- Covers a belt drive on the side of a robot's forearm. Datum: the driven pulley's axis on the forearm's side face; x toward the elbow.
- One form must suit motors at x = 180 and x = 260. Shafts end 25 mm off the face; the motor's plate is 72 × 98 mm.
- At x = 0 a flange 107 mm across stands 3 mm proud. On it, on a circle of 96 mm, sit the heads of eight M5 cap screws, 8.5 mm across and 5 high.
- M4 threads: (−59, 0), and x = 14, 154 and 294 at ±59.
- Gasket: 0.8 mm when pressed, round the rim and across it at x = 313 to 323.
- The outside continues the forearm: 130 mm high, flat 31.8 mm off the face, flaring from x = 318 to a round cuff of 172 mm at x = 438. The tail lies in a recess of radius 70 that ends at x = 400.
- Coolant, grit and knocks; IP65. 600 a year.

The outside blends from a flat beam into a round cuff, which folded sheet can't follow. An A356 sand casting can, and one core makes the hollow. With both motor places inside the same room, one pattern serves both sides.

The wall is 4.5 mm thick. It leaves the roof 27.3 mm off the forearm, 2.3 above the shaft ends. The rim is 12 mm wide for the gasket. At the nose a relief of 109 mm, 4 deep, passes the proud flange with 1.8 mm to spare. The screw heads on the flange stand higher than the relief and reach 104.5 mm across. With the 12 mm rim carried round the nose, the hollow would be 106 mm across and leave them under 0.6 mm a side. A sand casting can stray by 1 mm, so some covers would foul the heads and not seat. The hollow's nose is therefore cast 108.8 mm across, with the screw bosses left whole. That gives the heads 1.8 mm, and as it lies just inside the relief, it takes no more from the rim than the relief does.

A rib at x = 313 to 323 meets the gasket's cross strip. It closes the belt's room there, next to the last screws, so the seal doesn't depend on the tail, which no screw holds down. The tail stays 0.4 mm inside its recess, and its round end is milled to keep that seam even.

The seven screws sit in notches open to the edge, on seats 7 mm thick. Water runs out of them, and the heads stay within the forearm's height of 130 mm.

The model, in CadQuery:

```python
"""Side cover. The finished cover's joint face is z = 0, 0.8 mm off the forearm's side face."""

import math
import cadquery as cq

CLEAR = {3: 3.4, 4: 4.5, 5: 5.5, 6: 6.6, 8: 9, 10: 11}
DRAFT = 1.5
GASKET_GAP = 0.8
BARREL_R = 86
FORE_R = 65
FORE_SIDE = 64
CUFF_END = 438
FORE_FLAT, BEVEL, BEVEL_R = 62, 25, (20, 10)  # the beam's section: half its flat top; the angle of the covers' bevel, and the rounds at its foot and crest
FLARE_X, FLARE = (318, CUFF_END), (0, 0.01, 0.08, 0.22, 0.39, 0.57, 0.77, 0.94, 1)  # at even steps, how far the beam's section has become the cuff's circle
COVER_H, COVER_RIM, COVER_WALL, COVER_FLANGE = 31, 12, 4.5, 7
COVER_END, TAIL_R, SEAM = 400, 70, 0.4  # a cover's round tail lies flush in the flare, and both sides of the seam are milled
COVER_SCREW_R, COVER_SCREW_X = 59, (14, 154, 294)
COVER_RELIEF, COVER_RIB, COVER_BOSS = (109, 4), (313, 323), 15  # the rib closes the belt's room next to the last screws
COVER_NOSE = 108.8  # the hollow's nose clears the screw heads on the proud flange, and lies just inside the relief


def polar(r, angle):
    return r * math.cos(math.radians(angle)), r * math.sin(math.radians(angle))


def notches(points, ways, width, z):
    """Seats of screw heads that are open toward a cover's edge."""
    sketch = cq.Workplane("XY", origin=(0, 0, z))
    for p, way in zip(points, ways):
        middle = cq.Vector(*p) + cq.Vector(*way).normalized() * (1.5 * width)
        angle = math.degrees(math.atan2(way[1], way[0]))
        sketch = sketch.moveTo(middle.x, middle.y).slot2D(4 * width, width, angle)
    return sketch


COVER_POINTS = [(-COVER_SCREW_R, 0), *((x, v) for x in COVER_SCREW_X for v in (-COVER_SCREW_R, COVER_SCREW_R))]


def cover_plan(inset=0, r=FORE_R):
    """The outline of a side cover, round at both ends; with the tail's radius, that of the recess which it lies in."""
    return cq.Workplane("XY").center((COVER_END - r) / 2, 0).slot2D(COVER_END + r - 2 * inset, 2 * (r - inset))


def beam_quarter():
    """A quarter of the section over beam and covers as (length, turn): top, round, bevel, round, side."""
    (foot, crest), (cos, sin), turn = BEVEL_R, polar(1, BEVEL), math.radians(BEVEL)
    bevel = (FORE_SIDE + GASKET_GAP + COVER_H - FORE_FLAT - foot * sin - crest * (1 - sin)) / cos
    side = FORE_R - foot * (1 - cos) - bevel * sin - crest * cos
    return [(FORE_FLAT, 0), (foot * turn, turn), (bevel, 0), (crest * (math.pi / 2 - turn), math.pi / 2 - turn), (side, 0)]


def fore_section(x, share, inset):
    """The section at x: a ring of tangent arcs, whose lengths and turns have gone over by share from the beam's to the cuff's."""
    girth, heading, walk = sum(length for length, _ in beam_quarter()), 0, [cq.Vector(0, 0, 0)]
    for length, turn in beam_quarter():
        on_cuff = math.pi / 2 * length / girth
        turn += share * (on_cuff - turn)
        length += share * (BARREL_R * on_cuff - length) - inset * turn
        for _ in range(2):  # to the arc's middle, and to its end
            chord = 2 * length / turn * math.sin(turn / 4) if turn else length / 2
            walk.append(walk[-1] + cq.Vector(math.cos(heading + turn / 4), -math.sin(heading + turn / 4), 0) * chord)
            heading += turn / 2
    quarter = [walk[0], *walk[2:-2], walk[-1]]
    ring = [cq.Vector(x, i * p.x, j * (p.y - walk[-1].y)) for i, j in ((1, 1), (1, -1), (-1, -1), (-1, 1)) for p in quarter[::i * j][:-1]]
    spans = [[ring[(k + n) % len(ring)] for n in range(3)] for k in range(1, len(ring), 2)]
    return cq.Wire.assembleEdges(
        [cq.Edge.makeThreePointArc(a, b, c) if (a + c - b * 2).Length > 1e-6 else cq.Edge.makeLine(a, c) for a, b, c in spans]
    )


def forearm_skin(inset=0):
    """Beam, side covers and flare are one smooth body, from the round nose to the cuff."""
    beam, step = cq.Face.makeFromWires(fore_section(0, 0, inset)), (FLARE_X[1] - FLARE_X[0]) / (len(FLARE) - 1)
    lower = cq.Solid.makeBox(2, 4 * BARREL_R, 2 * BARREL_R, cq.Vector(-1, -2 * BARREL_R, -2 * BARREL_R))
    half = beam.intersect(lower).Faces()[0]
    nose = cq.Solid.revolve(half, 180, cq.Vector(0, 0, 0), cq.Vector(0, 1, 0))
    straight = cq.Solid.extrudeLinear(beam, cq.Vector(FLARE_X[0], 0, 0))
    flare = cq.Solid.makeLoft([fore_section(FLARE_X[0] + k * step, share, inset) for k, share in enumerate(FLARE)])
    return cq.Workplane(obj=nose).union(cq.Workplane(obj=straight)).union(cq.Workplane(obj=flare))


COVER_NOTCHES = notches(COVER_POINTS, [(min(x, 0), v) for x, v in COVER_POINTS], 8.5, COVER_FLANGE)


def cover_skin(inset=0):
    """The forearm's skin, as it lies over a cover's joint face on z = 0."""
    return forearm_skin(inset).rotate((0, 0, 0), (1, 0, 0), 90).translate((0, 0, -FORE_SIDE - GASKET_GAP))


def cover_room():
    """The belt's room and the hollow of the tail, with the rib between them and the bosses of the screws."""
    nose = cq.Solid.makeCone(COVER_NOSE / 2, (COVER_NOSE - 3) / 2, COVER_H)
    rib = (
        cq.Workplane("XY")
        .center(sum(COVER_RIB) / 2, 0)
        .rect(COVER_RIB[1] - COVER_RIB[0], 2 * FORE_R)
        .extrude(COVER_H, taper=-DRAFT)
    )
    room = (
        cover_plan(COVER_RIM)
        .extrude(COVER_H, taper=DRAFT)
        .union(cq.Workplane(obj=nose))
        .intersect(cover_skin(COVER_WALL))
        .cut(rib)
    )
    boss = cq.Workplane(obj=cq.Solid.makeCone(COVER_BOSS / 2, (COVER_BOSS + 2) / 2, COVER_H))
    for x, y in COVER_POINTS:
        room = room.cut(boss.translate((x, y, 0)))
    return room


def make_side_cover():
    relief = cq.Workplane("XY").circle(COVER_RELIEF[0] / 2).extrude(COVER_RELIEF[1])
    holes = cq.Workplane("XY").pushPoints(COVER_POINTS).circle(CLEAR[4] / 2).extrude(COVER_FLANGE)
    return (
        cover_plan(SEAM, TAIL_R)
        .extrude(2 * COVER_H)
        .intersect(cover_skin())
        .cut(cover_room())
        .cut(COVER_NOTCHES.extrude(COVER_H))
        .cut(relief)
        .cut(holes)
    )


result = make_side_cover()
```
